Inside a drone's nose one part carries a lidar, two headlights and two electronics boxes. Origin: midway between the lidar's front screws, on its base; y runs rearward, z up.

- Lidar, 0.72 kg, stands on the part. M4 screws come up from posts in the nose at x = ±45, y = 0 and 38. Its housing ends at y = 48.
- Headlight ears lie underneath, with M3 threads at x = ±70, y = 4 and 22. The lamps' round bodies, 32 mm across, stand on both sides of the part with their axes at x = ±97, z = −4, which leaves 162 mm between them.
- The boxes, 0.31 kg together and 60 mm high, hang upright with their front faces at y = 65. M3 threads at z = 45: x = −66 and −30 for one, 2 and 64 for the other.
- Rotors shake it at up to 40 Hz; its own frequency should be well above that.
- Closed, dry space, 240 mm wide here.
- 3,000 a year.

One level deck and one upright wall cover every mounting, so the part is a single L, laser-cut from 2 mm 5052-H32 and folded once. At 3,000 a year that needs no tool of its own.

The deck runs from y = −10 to the fold, which gives the front holes 10 mm of edge. The lidar's screws clamp it straight onto the posts, so the heaviest unit does not load the sheet in bending. The upright's rear face lies at y = 65, leaving about 15 mm behind the lidar for the boxes' screw heads.

Stiffness is settled by the boxes. The upright is 160 mm wide, and they sit about 46 mm above the deck. With 26 mm of free deck behind the rear posts it gives about 85 N/mm. The boxes' weight lies about 13 mm behind the sheet and tilts with it, so their 0.31 kg counts as about 0.46 kg, and the upright itself adds 0.08 kg. That makes √(85,000 / 0.54) / 2π, about 63 Hz. That is 1.6 times the rotors' 40 Hz, but the rotors have two blades and also beat at double their rate: 59 Hz in a loaded hover, and up to 80 Hz. The bracket's own frequency lies inside that range and only 7% above the hover's beat, so as drawn it is too soft and will ring. It needs 12 mm lips: folded up along the deck's sides, folded forward along the upright's sides and top, and riveted to each other beside the fold. With a lip at each side the section is about 16 times as stiff in bending, and the upright's rear face stays flat for the boxes. The posts and the sheet between the lips still give a little, so a shake test up to 80 Hz must follow.

Holes are 4.5 and 3.4 mm, which leaves play to line the lamps up.

CAD program (build123d, mm):

```python
"""Sensor bracket. The brief's origin lies at y = -198, z = -21 here; the axes point the same way."""

from collections import namedtuple
from math import acos, sin, tan
from build123d import *

WINDOW_Z = -21
BRACKET_T, BRACKET_W, BRACKET_PATH = 2, 160, [(-208, -22), (-134, -22), (-134, 58)]
LIDAR_SCREWS = [(x, y) for x in (-45, 45) for y in (-160, -198)]
LAMP_SCREWS, UNIT_SCREWS, UNIT_Z = [(70, -176), (70, -194)], (-66, -30, 2, 64), 24
Y = Vector(0, 1, 0)
Z = Vector(0, 0, 1)
CUT, SIDES = Mode.SUBTRACT, (1, -1)
Bore = namedtuple("Bore", "at along d depth tap thread ream", defaults=(0, 0, False))


def corner_arcs(corners):
    """Start, middle and end of the arc at each corner (u, v, radius)."""
    points, arcs = [Vector(*c[:2]) for c in corners], []
    for k, corner in enumerate(corners):
        here, r = points[k], corner[2] if len(corner) > 2 else 0
        back, on = (points[k - 1] - here).normalized(), (points[(k + 1) % len(points)] - here).normalized()
        half = acos(max(-1, back.dot(on))) / 2
        arcs.append((here + back * r / tan(half), here + (back + on).normalized() * (r / sin(half) - r), here + on * r / tan(half)) if r else (here,) * 3)
    return arcs


def turning(corners):
    return 1 if sum(a[0] * b[1] - a[1] * b[0] for a, b in zip(corners, [*corners[1:], corners[0]])) > 0 else -1


def outline_edges(corners):
    arcs, edges = corner_arcs(corners[::turning(corners)]), []
    for (start, middle, end), following in zip(arcs, [*arcs[1:], arcs[0]]):
        if (end - start).length > 1e-6:
            edges.append(Edge.make_three_point_arc(start, middle, end))
        if (following[0] - end).length > 1e-6:
            edges.append(Edge.make_line(end, following[0]))
    return edges


def outline(corners, plane=Plane.XY):
    """A sketch of lines and corner radii."""
    return plane * Face(Wire(outline_edges(corners)))


def pad(corners, z0, z1, plane=Plane.XY, mode=Mode.ADD):
    extrude(outline(corners, plane.offset(z0)), z1 - z0, dir=plane.z_dir, mode=mode)


def drill(holes):
    """Cuts a table of holes; threads stand at their major diameter."""
    for cutters in ([(h, h.d, h.depth) for h in holes], [(h, h.tap, h.thread) for h in holes if h.tap]):
        if cutters:
            add([Solid.make_cylinder(d / 2, depth + 1, Plane(origin=Vector(h.at) - h.along, z_dir=h.along)) for h, d, depth in cutters], mode=CUT)


def bent_strip(path, t, r):
    """The section of a strip bent along a centre line."""
    points, sides = [Vector(*p) for p in path], {1: [], -1: []}
    for k, p in enumerate(points):
        a = (p - points[k - 1] if k else points[1] - p).normalized()
        b = (points[k + 1] - p).normalized() if k + 1 < len(points) else a
        for side, corners in sides.items():
            q = p + Z.cross(a + b) * (side * t / 2 / (1 + a.dot(b)))
            corners.append((q.X, q.Y, 0 if k in (0, len(points) - 1) else r if a.cross(b).Z * side > 0 else r + t))
    return sides[1] + sides[-1][::-1]


DECK_HOLES = [(x, y, 4.5) for x, y in LIDAR_SCREWS] + [(s * x, y, 3.4) for x, y in LAMP_SCREWS for s in SIDES]

with BuildPart() as bracket:
    pad(bent_strip(BRACKET_PATH, BRACKET_T, BRACKET_T), -BRACKET_W / 2, BRACKET_W / 2, Plane.YZ)
    drill([Bore((x, y, WINDOW_Z), -Z, d, BRACKET_T) for x, y, d in DECK_HOLES])
    drill([Bore((x, BRACKET_PATH[1][0] - 1, UNIT_Z), Y, 3.4, BRACKET_T) for x in UNIT_SCREWS])

result = bracket.part
```
